A satellite antenna stands on a drone's arm, and this part links it to the plastic neck below. Heights count from the neck's top. The neck is 25 mm outside with a 20.4 bore. The antenna weighs 16 g, has a foot 36 across and sits at height 4; two 1.4 mm coaxial leads drop from its middle into the neck. A cover, 46 outside and 42.8 inside at its rim, comes down over the antenna to the same height. The joints must keep rain out, and nothing may screen the signal. Sun, -20 to 50 °C. 40,000 a year are needed.

Metal would disturb the antenna, and the part lives in the sun, so it is moulded in ASA. It is a plain round shape that leaves the mould without slides.

A hollow spigot, 20.3 mm at the top and 20.1 at its end, goes 5 mm into the neck with a thin gap for glue. Its bore of nearly 17 mm passes both leads with their ends on.

From the neck's 25 mm the underside widens to 46 at height 4, flush with the cover. The antenna's foot rests on a flat ring between 30 and 39.4 mm across; inside that ring the floor drops to 2.2, which leaves space for the solder joints.

A lip 3 mm high stands just inside the cover. It is 42.7 mm across at its foot, which centres the cover and puts an upstand behind the glued seam.

The model, in CadQuery:

```python
"""Antenna dish."""

import cadquery as cq

NECK_D = 25
DOME_D = 46
DISH_H = 4

r, spigot = DOME_D / 2, NECK_D / 2 - 2.35

# The profile (radius, height) revolved about z.
profile = [
    (spigot - 1.8, -5),
    (spigot - 0.1, -5),
    (spigot, 0),
    (NECK_D / 2, 0),
    (r - 0.1, DISH_H - 1.6),
    (r, DISH_H),
    (r - 1.65, DISH_H),
    (r - 1.95, DISH_H + 3),
    (r - 3.2, DISH_H + 3),
    (r - 3.3, DISH_H),
    (15, DISH_H),
    (13, 2.2),
    (spigot - 1.6, 2.2),
]

result = cq.Workplane("XZ").polyline(profile).close().revolve(360, (0, 0, 0), (0, 1, 0))
```
